The little finger of a powered glove needs a cover over its last joint and fingertip. Its actuator leans 25° outward, while the finger itself curls upright beside the ring finger. From a datum at the middle of the last holder but one, on the cover's outer face, the last holder grips the actuator 15.4 mm ahead, and its own middle stands at 16.1 mm. Both are seated on the leaning face. A 1 mm tension cord must run round the fingertip in an upright finger's level plane, 9.9 mm under the datum, its two sides about 20 mm apart. The joint bends 37° about that cord. The cover behind is 22 mm wide at the hem, with its middle 1 mm outward of the datum. Expect sweat, weekly washing and 20,000 pieces a year.

The actuator wants a leaning seat and the cord wants a level hem, so this cover cannot be symmetrical. Its crown leans 25° while its hem stays level, 9.5 mm under the datum. That leaves a side about 4 mm high on the outside and 14 mm high toward the ring finger, before the 3 mm shoulders are rounded.

The crown must stretch as the joint bends, but the width must hold the cord's two sides apart. The material is 1.5 mm foam with a facing that stretches lengthwise only, die-cut as part of one blank and set to its arch. The arch alone does not close the nose: the hem is about 14 mm long round each corner, but the flat blank's edge there is about 21 mm on the outside and 28 mm toward the ring finger. So the blank has a dart cut out at each corner, about 7 mm and 14 mm wide at the hem, sewn shut edge to edge with a flat zigzag before the cord goes in.

The cover ends 26.4 mm ahead of the datum, closed over the fingertip. Its nose is rounded with corners of about 9 mm and a 4 mm flat between them, so the cord turns without a kink. The sides slope only 3°, which keeps the cover narrow beside the ring finger.

The part in CadQuery (millimetres):

```python
"""Little tip backing."""

import math
import cadquery as cq

BACKING = 1.5
PLAY = 0.2
AXIS_H, BENT_BACK = 10.2, 5  # degrees that each section is bent back in the open hand
SHORT_SECTION = 7  # length of the folds between two holders in the open hand
COLLAR_L = 7.5

LITTLE_LEAN = 25
width, nose, hem, skirt, shoulder, lean, offset = 22, 11, 9.5, 3, 3, LITTLE_LEAN, 1
NOSE_FLAT = 4
HEM_LAP = 2.5
JOIN_LAP = 0.35


def span():
    """The length of cloth from one station to the next."""
    half, bend = (COLLAR_L + SHORT_SECTION) / 2, math.radians(BENT_BACK / 2)
    return 2 * (half * math.cos(bend) + AXIS_H * math.sin(bend))


def hood(start, end, inset=0.0):
    """The room that a digit's backing arches over, in its level frame: a crown that may lean, round shoulders and ends, and sides that slope out past the hem."""
    slope = math.tan(math.radians(skirt))
    sections = []
    for z in (-hem - HEM_LAP, hem):
        less = (z + hem) * slope + inset
        radius = (width - NOSE_FLAT) / 2 - less
        outline = cq.Sketch().rect(end - start - 2 * less, width - 2 * less).vertices().fillet(radius)
        sections.append(outline.moved(cq.Location(cq.Vector((start + end) / 2, offset, z))))
    body = cq.Workplane("XY").placeSketch(*sections).loft(ruled=True)

    up = cq.Vector(0, math.sin(math.radians(lean)), math.cos(math.radians(lean)))
    crown = cq.Plane(origin=(up * -inset).toTuple(), xDir=(1, 0, 0), normal=up.toTuple())
    above = cq.Workplane(crown).rect(200, 200).extrude(50)
    return (
        body.cut(above)
        .faces(cq.selectors.DirectionMinMaxSelector(up))
        .edges()
        .fillet(shoulder - inset)
    )


length, past = span() + nose, width / 2
outside, inside = hood(-past, length), hood(-past, length, BACKING)
room = cq.Workplane("XY", origin=(-JOIN_LAP, offset, -hem)).box(
    length + 2 * JOIN_LAP, width + PLAY, 2 * hem, centered=(False, True, False)
)

result = outside.cut(inside).intersect(room)
```
